Two legs and a crossbar form an aerial arch on a survey boat. The leg joins a foot on deck to the bar's end. Origin: the leg's outer face at the foot's top, mid-width; x outboard, z up, in mm.

- Foot: 74 wide, top at z 0; M6 screws at x 18, 38 apart.
- Crossbar: a channel 74 wide and 3 thick, open downward, with inside bend radii of 3. Its web's underside is at z 177, its flanges hang to z 166, and its end is at x -41.
- M5 screws come down through the bar at x -63, 38 apart. An aerial's M10 stud comes through at x -54, mid-width.
- Load: 50 N sideways at the top.
- A 5 mm cable must be tied to the leg's edge about 62 up.
- The depot replaces single legs; the M5 screws turn from above.
- Outdoors, salt spray.
- 480 a year.

A leg that bolts on at both ends wants flat tabs and a stiff middle. One blank of 3 mm 5052-H32 gives both: laser-cut, folded, then powder-coated. This alloy folds without cracking and stands salt.

The web leans 13 degrees, which joins the two given ends. Flanges 14 mm deep stiffen it. They stop at z 165.5, half a millimetre below the bar's flanges. The tabs are 60 mm wide, because the bar's flat inside is 74 - 2 x (3 + 3) = 62 mm.

The lower fold is the weak place, as the flanges end above it. If the top were free to turn, 50 N x 177 mm on a 60 x 3 mm section (90 mm³) would give 98 MPa, about half the alloy's yield.

Clinch nuts in the top tab take the M5 screws, so they need no spanner below. A cable tie passes through the 38 mm hole and round the flange. Above it is a 42 x 30 mm slot.

The model, in OpenSCAD:

```openscad
// Arch leg. A starboard leg; the origin is where its outer face meets the foot.

$fn = 96;
eps = 0.01;

SHEER = 266;
PLINTH = SHEER + 16;
ARCH_TOP = SHEER + 206;
ARCH_W = 74;
ARCH_HALF = 144;
LEAN = 13;
ARCH_T = 3;
ARCH_BEND_R = 3;
ARCH_FLANGE = 14;
FOOT_H = 10;
FOOT_SCREW = 18;
FOOT_TOP = PLINTH + FOOT_H;
LEG_H = ARCH_TOP - ARCH_T - FOOT_TOP;
LEG_X = ARCH_HALF + LEG_H * tan(LEAN);
TAB_W = 60;
TOP_TAB = 34;
FOOT_TAB = 29;
TOP_SCREW = 22;
ARCH_SCREW_Y = 19;
LEG_HOLE_D = 38;
LEG_HOLE_AT = 62;
LEG_SLOT = [42, 30];
LEG_SLOT_AT = 137;
AERIAL_X = 131;
AERIAL_HOLE = 10.2;
CLINCH_NUT_HOLE = 6.4;
CLEARANCE_6 = 6.6;

top_x = ARCH_HALF - LEG_X;
slant = ARCH_T / cos(LEAN);
under = LEG_H - ARCH_T;

// Each corner of the side profile, with its bend radius.
corners = [
    [[-slant, 0], ARCH_BEND_R + ARCH_T],
    [[FOOT_TAB, 0], 0],
    [[FOOT_TAB, ARCH_T], 0],
    [[-ARCH_T * tan(LEAN), ARCH_T], ARCH_BEND_R],
    [[top_x, LEG_H], ARCH_BEND_R + ARCH_T],
    [[top_x - TOP_TAB, LEG_H], 0],
    [[top_x - TOP_TAB, under], 0],
    [[-under * tan(LEAN) - slant, under], ARCH_BEND_R]
];

// Where the leg's flanges begin and end along its outer face.
start = ARCH_T / cos(LEAN) + ARCH_BEND_R * tan(45 - LEAN / 2) + 0.5;
end = (LEG_H + ARCH_T - ARCH_FLANGE - 0.5) / cos(LEAN);

function unit(v) = v / norm(v);

// The arc that rounds corner p, between its neighbours a and b.
function bend(a, p, b, r, steps = 24) =
    let (
        u = unit(a - p),
        v = unit(b - p),
        half = acos(u * v) / 2,
        inward = unit(u + v),
        centre = p + inward * r / sin(half),
        middle = atan2(-inward.y, -inward.x),
        turn = sign(u.y * v.x - u.x * v.y) * (90 - half)
    )
    [for (i = [0 : steps])
        let (angle = middle + turn * (2 * i / steps - 1))
        centre + r * [cos(angle), sin(angle)]];

module side() {
    n = len(corners);
    polygon([
        for (i = [0 : n - 1])
            let (p = corners[i][0], r = corners[i][1])
            each r == 0 ? [p] : bend(corners[(i + n - 1) % n][0], p, corners[(i + 1) % n][0], r)
    ]);
}

// The outer face of a starboard leg: x outward, y across it, z up along it.
module on_leg() {
    rotate([0, -LEAN, 0]) children();
}

// A rounded rectangle whose top edge lies on y = 0.
module rounded_rectangle(width, height, radius) {
    translate([0, -height / 2])
        offset(r = radius)
            square([width - 2 * radius, height - 2 * radius], center = true);
}

// Section of a folded channel whose back lies on y = 0 and whose flanges hang down.
module channel(width) {
    intersection() {
        difference() {
            rounded_rectangle(width, 3 * ARCH_FLANGE, ARCH_BEND_R + ARCH_T);
            translate([0, -ARCH_T])
                rounded_rectangle(width - 2 * ARCH_T, 3 * ARCH_FLANGE, ARCH_BEND_R);
        }
        translate([-width / 2 - 1, -ARCH_FLANGE])
            square([width + 2, ARCH_FLANGE + 1]);
    }
}

module leg_openings() {
    translate([0, LEG_HOLE_AT])
        circle(d = LEG_HOLE_D);
    hull()
        for (s = [-1, 1])
            translate([0, LEG_SLOT_AT + s * (LEG_SLOT[0] - LEG_SLOT[1]) / 2])
                circle(d = LEG_SLOT[1]);
}

// A hole down through a tab whose upper face is at the given point.
module tab_hole(at, d) {
    translate(at - [0, 0, ARCH_T + eps])
        cylinder(d = d, h = ARCH_T + 2 * eps);
}

difference() {
    union() {
        rotate([90, 0, 0])
            linear_extrude(TAB_W, center = true)
                side();
        on_leg()
            translate([0, 0, start])
                linear_extrude(end - start)
                    rotate(-90)
                        channel(ARCH_W);
    }

    on_leg()
        translate([-ARCH_T - eps, 0, 0])
            rotate([90, 0, 90])
                linear_extrude(ARCH_T + 2 * eps)
                    leg_openings();

    for (s = [-1, 1]) {
        tab_hole([FOOT_SCREW, s * ARCH_SCREW_Y, ARCH_T], CLEARANCE_6);
        tab_hole([top_x - TOP_SCREW, s * ARCH_SCREW_Y, LEG_H], CLINCH_NUT_HOLE);
    }
    tab_hole([AERIAL_X - LEG_X, 0, LEG_H], AERIAL_HOLE);
}
```
